Six small push keys on a toy's remote make 1,200,000 pieces a year, each passing a child's press to a switch on the board below. The key works in a 6.6 mm round hole through a 1.5 mm thick front, whose inner face lies 5.0 mm above the top of the switch's 2.2 mm plunger; the plunger moves 0.15 mm at 4 N. It must be easy to feel, must not fall out or press the switch at rest, has a circle of 9 mm to itself under the front, and takes 50 N at its middle.

To be felt, the key stands 1.2 mm above the front at rest, and still about 1 mm when pressed. It is 6.2 mm across, which leaves 0.2 mm all round in the hole.

A flange of 7.8 mm under the front keeps it in. The flange rests 0.3 mm below the inner face, so the front cannot push the key onto its switch.

The body is a hollow ABS cap with a 1 mm wall and a 1.25 mm crown, since a solid plug would sink as it cools. A stem in its middle reaches the plunger. Its foot is 1.8 mm across, so 50 N gives 50 / (π × 0.9²) = 20 MPa, about half of what ABS bears. Cap and stem taper along one line, and the mould needs only two halves.

CAD program (FreeCAD, mm):

```python
"""Round key."""

import FreeCAD as App
import Part
from FreeCAD import Vector
from math import radians, tan

DRAFT = 1
CASE_WALL = 1.5
FACE_Z = 25
CEILING_Z = FACE_Z - CASE_WALL
ROUND_KEY_D = 6.2
KEY_PROUD = 1.2
KEY_FLANGE = 0.8
KEY_FLOAT = 0.3
TACT = (4.2, 3.2, 2.5)  # PTS810 tactile switch
RADIO_T = 1.2
RADIO_Z = 14.8
RADIO_TOP = RADIO_Z + RADIO_T


def at_height(shape, z):
    """The level edges of a shape at one height."""
    return [e for e in shape.Edges if abs(e.CenterOfMass.z - z) < 1e-4]


def make_round_key():
    """A hollow cap with a flange under the front and a stem down to its switch; z = 0 is the flange's top."""
    top = KEY_FLOAT + CASE_WALL + KEY_PROUD
    lean = top * tan(radians(DRAFT))
    r = ROUND_KEY_D / 2
    cap = Part.makeCone(r, r - lean, top)
    cap = cap.makeFillet(0.6, at_height(cap, top))
    cap = cap.fuse(Part.makeCylinder(r + KEY_FLANGE, 1, Vector(0, 0, -1)))
    cap = cap.cut(Part.makeCone(r - 1, r - 1 - lean, top - 0.25, Vector(0, 0, -1)))
    foot = RADIO_TOP + TACT[2] - CEILING_Z + KEY_FLOAT
    stem = Part.makeCone(0.9, 1, top - 1.25 - foot, Vector(0, 0, foot))
    return cap.fuse(stem).removeSplitter()


result = make_round_key()
Part.show(result)
```
